In a toy truck's drive case, this piece closes one gear train and holds that side's motor. Datum: output axis; z outward from the case's seam. Sizes in mm.
- Case bosses end at z 16.6; 2.2 screws at (−14,±13.5) and (7.3,−9.2). Case walls at y ±17.9.
- Motor: axis (−30.8,7.8), front face at z 15, shaft outward. Can ø20.1, 20 long, flats 15.1 apart facing ±y; front boss ø6.1. It must go in without tools or screws.
- A second motor's tail, at (−30.8,−7.8), ends at z 12.3 and needs a stop.
- Steel gear pins ø1.5 at x −23 and −12, ending at z 15, must not creep out.
- Output gear's ø3 stub at (0,0), in nylon, with a ø4 shoulder at z 16.8; a child may push it inward with 40 N.
- Posts ø4.7 pass at (−6,±13.5).
- Two per truck, 60,000 a year.

A bearing, a spring and a motor mount in one piece point to acetal, injection moulded. The gap between motor face and bosses makes the plate 1.6 thick.

Two cheeks, 11 deep, hold the can's round sides, and a hook snaps over its rear edge. The hook is 1.3 thick, catches 20.1 below the plate and bends 0.45: 1.5 × 1.3 × 0.45 / 20.1² = 0.2 % strain. A window through the plate under the hook lets the mould form the catch without a slide.

A tongue reaches back under the output, and the third screw holds its far end. Without that screw the 40 N would act on a free cantilever. Two round notches of 5.6 clear the posts.

A 1 mm rib half covers the gear pins' holes, so the pins stay in. A ring on the inner face stands 0.4 from the second motor's tail.

The model, in CadQuery:

```python
"""Gear plate. It shuts one gear train in and carries that side's motor, between two cheeks and under a hook. A ring backs the other motor's tail.
Its tongue is the output's thrust bearing, and is screwed down at its far end."""

import math
import cadquery as cq

PITCH = 8  # hole grid of the common pin-and-beam system
LEAD_IN = 0.3
DRAFT, BORE_DRAFT = 1, 0.6  # degrees, outside and in holes
BORE_LEAN = math.tan(math.radians(BORE_DRAFT))
CASE_HALF = 27.9
SCREW_CLEAR = 2.5
GEAR_PLATE_Z, GEAR_PLATE_T, GEAR_PLATE_H = 15, 1.6, 34
GEAR_PLATE_SCREWS = [(-14, 13.5), (-14, -13.5)]
THRUST_SCREW = (7.3, -9.2)
THRUST_RIM = 2.1
PLATE_SCREWS = [*GEAR_PLATE_SCREWS, THRUST_SCREW]
POST_ROOM = 5.6
BOARD_SCREWS = [(-6, 13.5), (-6, -13.5)]
FINE = 0.5  # module of the gears inside
STAGES = [(10, 34), (12, 32), (12, 36)]  # teeth of pinion and wheel, from the motor on
GEAR_PIN_D = 1.5
OUTPUT_STUB = 3
RUN = 0.2
SECOND_PIN = -FINE * sum(STAGES[2]) / 2
FIRST_PIN = SECOND_PIN - FINE * sum(STAGES[1]) / 2
MOTOR_OFFSET = 7.8  # one motor lies above the output, the other below
MOTOR_AT = FIRST_PIN - math.sqrt((FINE * sum(STAGES[0]) / 2) ** 2 - MOTOR_OFFSET**2)
MOTOR_D = 20.1
MOTOR_FLATS = 15.1
MOTOR_L = 25
MOTOR_CAP = 5
MOTOR_BOSS = 6.1
MOTOR_TAIL_H = 2.3
CRADLE_H, CRADLE_T, CRADLE_PLAY, CRADLE_SPAN = 11, 1.5, 0.05, (-4.5, 6)  # two cheeks round the can
HOOK_W, HOOK_T, HOOK_BARB, HOOK_RAMP, HOOK_LEAN = 8, 1.3, 0.45, 2.4, 0.2  # it snaps over the can's rear edge


def turned(*outline):
    """A solid of revolution from points (radius, place along the axis); about z."""
    return cq.Workplane("XZ").polyline(outline).close().revolve(360, (0, 0, 0), (0, 1, 0))


def lead_in(d, size=LEAD_IN):
    """The room of a chamfer on a bore whose mouth is on z = 0 and looks toward -z."""
    return turned((0, 0), (d / 2 + size, 0), (d / 2 - 0.1, size + 0.1), (0, size + 0.1))


HOOK_FOOT = MOTOR_OFFSET + MOTOR_FLATS / 2 + CRADLE_PLAY + HOOK_LEAN  # the hook's inner face, on the gear plate
HOOK_CATCH = GEAR_PLATE_Z - (MOTOR_L - MOTOR_CAP) - 0.1


def hook_window():
    """The room under the motor's hook, which is open through the plate."""
    top = GEAR_PLATE_Z + GEAR_PLATE_T
    return (
        cq.Workplane("YZ", origin=(MOTOR_AT, 0, 0))
        .polyline([(HOOK_FOOT - 2.6, HOOK_CATCH), (HOOK_FOOT - HOOK_LEAN, HOOK_CATCH), (HOOK_FOOT, GEAR_PLATE_Z), (HOOK_FOOT, top), (HOOK_FOOT - 3, top)])
        .close()
        .extrude(HOOK_W / 2 + 0.5, both=True)
    )


front, rear, top = MOTOR_AT - 13, GEAR_PLATE_SCREWS[0][0] + 4, GEAR_PLATE_Z + GEAR_PLATE_T
backstop = MOTOR_L + MOTOR_TAIL_H - GEAR_PLATE_Z + 2 * RUN
seat, flare, (low, high) = MOTOR_D / 2 + CRADLE_PLAY, CRADLE_H * BORE_LEAN, CRADLE_SPAN
inner, tip = HOOK_FOOT - HOOK_LEAN, HOOK_CATCH - HOOK_RAMP
barb = inner - CRADLE_PLAY - HOOK_BARB
corner = (THRUST_SCREW[0] + THRUST_RIM, THRUST_SCREW[1] - THRUST_RIM)

cheeks = turned(
    (seat, 0), (seat + CRADLE_T, 0), (seat + CRADLE_T - flare, -CRADLE_H), (seat + flare + 0.6, -CRADLE_H), (seat + flare, 1 - CRADLE_H)
).intersect(
    cq.Workplane("XY").center(0, (low + high) / 2).rect(2 * MOTOR_D, high - low).extrude(-CRADLE_H, taper=DRAFT)
)

hook = (
    cq.Workplane("YZ")
    .polyline([
        (HOOK_FOOT, GEAR_PLATE_Z), (inner, HOOK_CATCH), (barb, HOOK_CATCH), (barb, HOOK_CATCH - 0.6), (inner + 0.4, tip),
        (inner + HOOK_T - 0.05, tip), (HOOK_FOOT + HOOK_T, GEAR_PLATE_Z),
    ])
    .close()
    .extrude(HOOK_W, both=True)
    .intersect(
        cq.Workplane("XY", origin=(0, 0, GEAR_PLATE_Z)).rect(HOOK_W, 2 * GEAR_PLATE_H).extrude(-MOTOR_L, taper=DRAFT)
    )
)

tongue_l = corner[0] - rear + PITCH
tongue = (
    cq.Workplane("XY", origin=(corner[0] - tongue_l / 2, 0, GEAR_PLATE_Z))
    .rect(tongue_l, -2 * corner[1])
    .extrude(GEAR_PLATE_T)
    .edges("|Z")
    .fillet(THRUST_RIM)
)
plate = (
    cq.Workplane("XY", origin=((front + rear) / 2, 0, GEAR_PLATE_Z))
    .rect(rear - front, GEAR_PLATE_H)
    .extrude(GEAR_PLATE_T)
    .edges("|Z")
    .fillet(2)
    .union(tongue)
    .cut(cq.Workplane("XY").pushPoints(BOARD_SCREWS).circle(POST_ROOM / 2).extrude(CASE_HALF))
    .cut(hook_window())
    .union(cheeks.translate((MOTOR_AT, MOTOR_OFFSET, GEAR_PLATE_Z)))
    .union(hook.translate((MOTOR_AT, 0, 0)))
)
ring_h = GEAR_PLATE_Z - backstop
ring = turned((0, 0), (MOTOR_BOSS / 2 + 1.2, 0), (MOTOR_BOSS / 2 + 1.3, ring_h), (0, ring_h))
plate = plate.union(ring.translate((MOTOR_AT, -MOTOR_OFFSET, backstop)))

for spots, d, mouth in (
    ([(MOTOR_AT, s * MOTOR_OFFSET) for s in (-1, 1)], MOTOR_BOSS + 0.1, None),
    ([(FIRST_PIN, 0), (SECOND_PIN, 0)], GEAR_PIN_D + 0.1, 0.5),
    ([(0, 0)], OUTPUT_STUB + RUN, LEAD_IN),
    (PLATE_SCREWS, SCREW_CLEAR, None),
):
    plate = plate.cut(cq.Workplane("XY").pushPoints(spots).circle(d / 2).extrude(CASE_HALF))
    if mouth:
        for x, y in spots:
            plate = plate.cut(lead_in(d, mouth).rotate((0, 0, 0), (1, 0, 0), 180).translate((x, y, top)))
plate = plate.cut(lead_in(MOTOR_BOSS + 0.1).translate((MOTOR_AT, MOTOR_OFFSET, GEAR_PLATE_Z)))

# a rib behind the gear pins keeps them in
rib = cq.Workplane("XY").box(SECOND_PIN - FIRST_PIN + 2 * GEAR_PIN_D, GEAR_PIN_D, 1)
plate = plate.union(rib.translate(((FIRST_PIN + SECOND_PIN) / 2, -GEAR_PIN_D / 2, GEAR_PLATE_Z - 0.5)))

result = plate
```
